- Shuts the hinged flap over an outdoor charging socket whenever the plug is out.
- Datum: hinge axis at mid-length; x along it, y up, z away from the wall, flap shut.
- Hinge pin: 4 mm.
- Room round the pin: 17.4 mm between the flap's knuckles, 4.5 mm radius.
- Fixed side: a pad at x 7.5, y 4.5 to 8.5, its top at z -3.4.
- Flap side: a 1.4 mm hole at x -7.5, z -2.7, through a 2.5 mm wall whose near face is at y -4.6.
- Motion: the flap opens by 105°.
- Shut, it should press a seal 36 mm below the pin with about 1 N. Open, it should add less than 2 N at the fingertip, 81 mm from the pin.
- Rain, road salt, -30 to +50 °C.
- 2,000 a year.

A torsion spring round the pin uses room that the hinge already has. It is coiled from 1 mm stainless 301 wire, which needs no plating against rust.

- **Rate:** 12.85 coils of 5.8 mm mean diameter give 185,000 x 1⁴ / (64 x 5.8 x 12.85) = 39 N·mm per radian.
- **Preload:** 55° gives 37 N·mm with the flap shut, or 1.0 N at the seal. Open, at 160°, it is 108 N·mm, or 1.3 N at the fingertip. Coiled to its fitted shape, with 13 turns, the spring would not press the seal at all. It is therefore coiled with 12.85 turns, and the program draws it so: its flap leg, left free, stands 55° past its fitted place, toward the wall.
- **Stress:** 32 x 108 / (π x 1³) = 1,100 MPa, about 1,260 MPa at the inside of the coil; hard-drawn spring wire bears that.
- **Winding up:** preload and opening tighten the coils, and their bore shrinks from 4.8 to about 4.6 mm, still clear of the pin. A pitch of 1.16 mm, or 1.15 mm with the flap shut, leaves room for the extra part of a turn.
- **Legs:** 8.5 mm reaches the end of the pad; 7.5 mm passes right through the flap's wall.

CAD program (FreeCAD, mm):

```python
"""Flap spring. Torsion spring along z, drawn free, as it is coiled; the shut flap winds it by 55°, and opening the flap winds it tighter.

The origin is on the hinge axis at the fixed leg, the brief's x 7.5. Here z runs along the brief's -x, y down and x toward the wall.
"""

import FreeCAD as App
import Part
from FreeCAD import Vector

SPRING_WIRE, SPRING_D, SPRING_COILS, SPRING_PITCH = 1, 5.8, 13, 1.15  # the last two with the flap shut
SPRING_LEGS = (8.5, 7.5)
SPRING_PRELOAD = 55  # degrees by which the shut flap winds it
SPRING_L = SPRING_COILS * SPRING_PITCH
FREE_COILS = SPRING_COILS - SPRING_PRELOAD / 360

unwound = App.Rotation(Vector(0, 0, 1), -SPRING_PRELOAD)  # of the flap leg, from its fitted place
coil = Part.makeHelix(SPRING_L / FREE_COILS, SPRING_L, SPRING_D / 2)
bottom = Vector(SPRING_D / 2, 0, 0)
top = unwound.multVec(Vector(SPRING_D / 2, 0, SPRING_L))
start = bottom - Vector(0, SPRING_LEGS[0], 0)
first = Part.makeLine(start, bottom)
last = Part.makeLine(top, top + unwound.multVec(Vector(0, SPRING_LEGS[1], 0)))
wire = Part.Wire([first] + coil.Edges + [last])

profile = Part.Wire([Part.makeCircle(SPRING_WIRE / 2, start, Vector(0, 1, 0))])
spring = wire.makePipeShell([profile], True, False)

result = spring
Part.show(result)
```
